Please design the plate that ties the four arms of a small drone together from below; a second plate does so from above. We need 120 a year.

Datum: the aircraft's centre, x right, y forward. The arms are 20 mm square and lie on the plate along the 45° diagonals. Each takes M3 screws at 27 and 53.5 mm from the centre, and must stay square within half a degree. In a crash an arm loads this plate sideways with 710 N at its outer screw and 560 N at the inner one. A spacer takes one more M3 screw at (45, -27).

A camera bracket stands on top at (±17, 42), held by M2.5 screws that need a thread here. Capacitors rise through the centre and need a clear 30 mm circle. Bundles of leads up to 8 mm thick pass at (±28, 0), (0, 27) and (0, -33).

The crash load decides the thickness. 710 N on a 3 mm screw in 1.6 mm sheet is 710 / (3 x 1.6) = 148 MPa of bearing, about half of what glass-epoxy laminate takes. That is a standard board thickness, so the plate can be drilled and routed like a circuit board, with accurate holes and no tooling.

The M3 holes are 3.2 mm, not a looser 3.4. With 0.1 mm of play each way at two screws 26.5 mm apart, an arm can turn by 0.2 / 26.5, or 0.43°. The cut corners lie 8 mm beyond the outer screws' centres, which leaves 6.4 mm of laminate behind each hole.

A 1.6 mm laminate won't hold an M2.5 thread, so the bracket's two holes are 4.2 mm, for pressed-in nuts. The centre opening is 32 mm. Four windows with 2.5 mm corner radii, the smallest 16 x 12 mm, let the leads through. The outline is 102 x 100 mm.

The part in build123d (millimetres):

```python
"""Lower plate."""

import math
from build123d import *

SIDES = (-1, 1)
CLOSE_M3 = 3.2  # ISO 273 fine
WINDOW_R = 2.5
PLATE_T, PLATE_R = 1.6, 1.5
LOWER_HALF = [(12, -50), (39, -48), (51, -36), (51, 8), (46, 41), (39, 48), (12, 50)]
PLATE_OPENING = 32  # round the distribution board's capacitors
BROACH_HOLE = 4.2
LOWER_WINDOWS = [*[((s * 28, 0), (12, 20)) for s in SIDES], ((0, -33), (30, 14)), ((0, 27), (16, 12))]  # cable ways
SIDE_BOLT_AT = (45, -27)
ARM_ANGLES = [45, 135, 225, 315]
ROOT_BOLTS = (27, 41, 53.5)
CAMERA_Y = 39
BRACKET_EAR = 17
EAR_Y = 3


def polar(r, angle):
    return r * math.cos(math.radians(angle)), r * math.sin(math.radians(angle))


def both_halves(half):
    return half + [(-x, y) for x, y in reversed(half)]


LOWER_BOLTS = [polar(ROOT_BOLTS[0], a) for a in ARM_ANGLES] + [SIDE_BOLT_AT]
STANDOFFS = [polar(ROOT_BOLTS[-1], a) for a in ARM_ANGLES]
BRACKET_SCREWS = [(s * BRACKET_EAR, CAMERA_Y + EAR_Y) for s in SIDES]

with BuildPart() as plate:
    with BuildSketch() as plan:
        Polygon(*both_halves(LOWER_HALF), align=None)
        fillet(plan.vertices(), PLATE_R)
        for at, size in LOWER_WINDOWS:
            with Locations(at):
                RectangleRounded(*size, WINDOW_R, mode=Mode.SUBTRACT)
    extrude(amount=PLATE_T)
    Hole(PLATE_OPENING / 2)
    with Locations(*LOWER_BOLTS, *STANDOFFS):
        Hole(CLOSE_M3 / 2)  # with the upper plate, these square each arm within half a degree
    with Locations(*BRACKET_SCREWS):
        Hole(BROACH_HOLE / 2)

result = plate.part
```
